Inside the arm's roll joint a spindle turns endlessly in two ball bearings. One piece must hold their outer rings apart, carry the spindle's thrust into the housing and hold a slip ring.

Measure forward from the rear bearing's front face. The front bearing begins at 53 mm. Both are 47 mm across and share a through bore of 46.98 mm; only their outer rings may be touched, from 41 mm diameter outwards. The slip ring's body, 41.9 mm across, stands from 17 to 42 mm, round a rotor of 28 mm. The spindle is 20 mm.

The slip ring's 5 mm lead leaves at its rear end, through a 9 mm wide slot in the housing from 1 to 19 mm. Opposite, the housing has a 6.6 mm hole at 9 mm. Thrust is up to 600 N either way. The piece slips over the slip ring from behind, and both enter the housing from the front, lead first. Three a year.

The through bore has no shoulder, so this sleeve is the shoulder for both bearings. It is turned from 6061, 46.95 mm across and 53 mm long, and slides in with 0.03 mm of play.

From the front it is bored 42 mm to a step at 17 mm, which locates the slip ring; its body has 0.1 mm of play there and is glued in. Behind the step the bore narrows to 32 mm: that still clears spindle and rotor, and leaves a 7.5 mm wall for an M6 thread at 9 mm. One screw through the housing's hole holds the sleeve, and 600 N in shear on about 20 mm² is 30 MPa.

At the rear end a recess of 41 mm, 1.5 deep, keeps the thick wall off the bearing's seal. At the front the 42 mm bore does the same.

The lead's slot is 9 mm wide and open at the rear edge, so it lines up with the housing's slot and the lead isn't trapped in a closed hole.

The part in build123d (millimetres):

```python
"""Roll spacer. z runs forward along the forearm; the rear bearing's front face, from which the brief measures, lies at z = 255."""

from collections import namedtuple
from functools import cache
from math import acos, sin, tan
from build123d import *

UP = (0, 0, 1)
DOWN = (0, 0, -1)
PLUS_X = (1, 0, 0)
ON = (Align.CENTER, Align.CENTER, Align.MIN)
CUT = Mode.SUBTRACT


def rods(points, d, length, way=UP, mode=Mode.ADD):
    """Cylinders that start at the points and run the given way."""
    with Locations(*[Plane(p, z_dir=way).location for p in points]):
        Cylinder(d / 2, length, align=ON, mode=mode)


def holes(points, d, depth, way=DOWN):
    rods(points, d, depth, way, CUT)


def rounded_path(points, close=False):
    """Lines through (x, y) or (x, y, corner radius)."""
    spots, count = [Vector(p[0], p[1]) for p in points], len(points)
    corners = []
    for k, (p, here) in enumerate(zip(points, spots)):
        if len(p) < 3:
            corners.append((here, None, here))
            continue
        back, on = (spots[k - 1] - here).normalized(), (spots[(k + 1) % count] - here).normalized()
        half = acos(back.dot(on)) / 2
        corners.append((here + back * (p[2] / tan(half)), here + (back + on).normalized() * (p[2] / sin(half) - p[2]), here + on * (p[2] / tan(half))))
    edges = []
    for k, (start, middle, end) in enumerate(corners):
        if middle is not None:
            edges.append(Edge.make_three_point_arc(start, middle, end))
        if (close or k < count - 1) and (corners[(k + 1) % count][0] - end).length > 1e-6:
            edges.append(Edge.make_line(end, corners[(k + 1) % count][0]))
    return Wire(edges)


Profile = namedtuple("Profile", "outer inner")


def profile(start, outer, inner=(), edge=0.5, blend=0):
    """A turned profile as (r, z). outer and inner are steps (diameter, z where it ends); open corners are chamfered. blend: the radius at the foot of each outer step down."""

    def line(steps, sign):
        points, z0 = [], start
        for k, (d, z1) in enumerate(steps):
            ends = []
            for other in (k - 1, k + 1):
                rise = sign * (d - steps[other][0]) / 2 if 0 <= other < len(steps) else 9
                ends.append(min(edge, 0.4 * (z1 - z0)) if d and rise >= 2 * edge else 0)
            r = d / 2
            foot = (r, z0, blend) if blend and sign > 0 and k and steps[k - 1][0] > d else (r, z0)
            points += [(r - sign * ends[0], z0), (r, z0 + ends[0])] if ends[0] else [foot]
            points += [(r, z1 - ends[1]), (r - sign * ends[1], z1)] if ends[1] else [(r, z1)]
            z0 = z1
        return points

    return Profile(line(outer, 1), line(inner or [(0, outer[-1][1])], -1))


def turned(shape, mode=Mode.ADD):
    points = shape.outer + shape.inner[::-1] if isinstance(shape, Profile) else shape
    revolve(Plane.XZ * Face(rounded_path(points, True)), Axis.Z, mode=mode)


BEARINGS = {"6001": (12, 28, 8, 17.1), "6003": (17, 35, 10, 22.8), "6004": (20, 42, 12, 27), "6005": (25, 47, 12, 32), "6204": (20, 47, 14, 28.6), "6805": (25, 37, 7, 28.8), "16005": (25, 47, 8, 32), "3001": (12, 28, 12, 17.1)}
SLIP_RING = (20, 42, 25)
SLIP_RING_Z = 272
SLIP_SLOT_W = 9
SLIP_SLOT_ZS = (256, 274)
CHANNEL_X = 27.5
ROLL_BEARINGS, ROLL_SEAT_D = (("6204", 241), ("6005", 308)), 47
ROLL_SPACER_ZS, SPACER_SCREW_Z, SPACER_BORE = (ROLL_BEARINGS[0][1] + BEARINGS[ROLL_BEARINGS[0][0]][2], ROLL_BEARINGS[1][1]), 264, 32
ROLL_SPACER = profile(ROLL_SPACER_ZS[0], [(ROLL_SEAT_D - 0.05, ROLL_SPACER_ZS[1])], [(41, ROLL_SPACER_ZS[0] + 1.5), (SPACER_BORE, SLIP_RING_Z), (SLIP_RING[1], ROLL_SPACER_ZS[1])])


def side_slot(x, depth, width, zs):
    """Round-ended, along the forearm."""
    with BuildSketch(Plane.YZ.offset(x), mode=Mode.PRIVATE) as slot:
        with Locations((0, sum(zs) / 2)):
            SlotOverall(zs[1] - zs[0], width, rotation=90)
    extrude(slot.sketch, depth, mode=CUT)


@cache
def make_roll_spacer():  # screwed fast in the housing, it is the shoulder of both outer rings and holds the slip ring
    with BuildPart() as spacer:
        turned(ROLL_SPACER)
        side_slot(CHANNEL_X, SPACER_BORE / 2 - 2 - CHANNEL_X, SLIP_SLOT_W, (ROLL_SPACER_ZS[0] - SLIP_SLOT_W, SLIP_SLOT_ZS[1]))
        holes([(-CHANNEL_X, 0, SPACER_SCREW_Z)], 6, CHANNEL_X, PLUS_X)
    return spacer.part


result = make_roll_spacer()
```
